A powder gun sits above a horizontal arm and must tilt at least 5 degrees up or down, then stay locked. From the arm's axis, a clamp on the arm offers a flat side face with two M6 threads, 18 mm above and below. The gun's side lies in the same plane and has M6 threads 62 mm up, 20 mm ahead and 20 mm behind. The gun's middle is 28 mm from that plane and its nozzle reaches 310 mm forward. Someone may knock the nozzle sideways with 150 N. The gun makes 100 kV, so its mounting must carry the earth on. Four to a machine makes 240 a year.

Both threaded faces lie in one plane, so a flat plate joins them. The gun pivots on its front screw, and its rear screw moves in a curved slot of 40 mm radius, which gives 8 degrees each way. Tightening both locks it, and no extra part is needed.

The knock decides the thickness. It twists the plate with 150 × 0.31 = 46.5 N m. Beside the upper clamp screw 57 mm of width remain, so 6 mm plate sees 3 × 46,500/(57.4 × 6²) = 68 MPa in shear. At 4 mm it would be 152 MPa, about where 6061-T6 yields.

The plate is 64 mm wide at the gun, which leaves 8.7 mm outside hole and slot, and narrows to 26 mm at its foot. Laser cutting makes outline, holes and slot in one go. The aluminium is tumbled and left bare, so that the earth passes through it.

The part in CadQuery (millimetres):

```python
"""Tilt plate."""

import math

import cadquery as cq

HOLDER_PITCH = 36
GUN_RISE = 62
GUN_PITCH = 40
GUN_TILT = 8
TILT_W = 64
TILT_T = 6
CLEAR = {3: 3.4, 4: 4.5, 5: 5.5, 6: 6.6, 8: 9, 10: 11, 12: 13.5}


def both_sides(half):
    return half + [(-u, v) for u, v in reversed(half)]


def polar(radius, angle):
    """The point (y, z) at a radius and angle about the gun's pivot."""
    a = math.radians(angle)
    return (GUN_PITCH / 2 + radius * math.cos(a), GUN_RISE + radius * math.sin(a))


plate = (
    cq.Workplane("YZ")
    .polyline(both_sides([(13, -29), (TILT_W / 2, 10), (TILT_W / 2, GUN_RISE + 17)]))
    .close()
    .extrude(TILT_T / 2, both=True)
)
plate = plate.edges("|X and (not (<Z or >Z))").fillet(10)
plate = plate.edges("|X and >Z").fillet(6)
plate = plate.edges("|X and <Z").fillet(4)

holes = (
    cq.Workplane("YZ")
    .pushPoints([(0, -HOLDER_PITCH / 2), (0, HOLDER_PITCH / 2), (GUN_PITCH / 2, GUN_RISE)])
    .circle(CLEAR[6] / 2)
    .extrude(TILT_T, both=True)
)

outer = GUN_PITCH + CLEAR[6] / 2
inner = GUN_PITCH - CLEAR[6] / 2
slot = (
    cq.Workplane("YZ")
    .moveTo(*polar(outer, 180 - GUN_TILT))
    .threePointArc(polar(outer, 180), polar(outer, 180 + GUN_TILT))
    .tangentArcPoint(polar(inner, 180 + GUN_TILT), relative=False)
    .threePointArc(polar(inner, 180), polar(inner, 180 - GUN_TILT))
    .tangentArcPoint(polar(outer, 180 - GUN_TILT), relative=False)
    .close()
    .extrude(TILT_T, both=True)
)

result = plate.cut(holes).cut(slot)
```
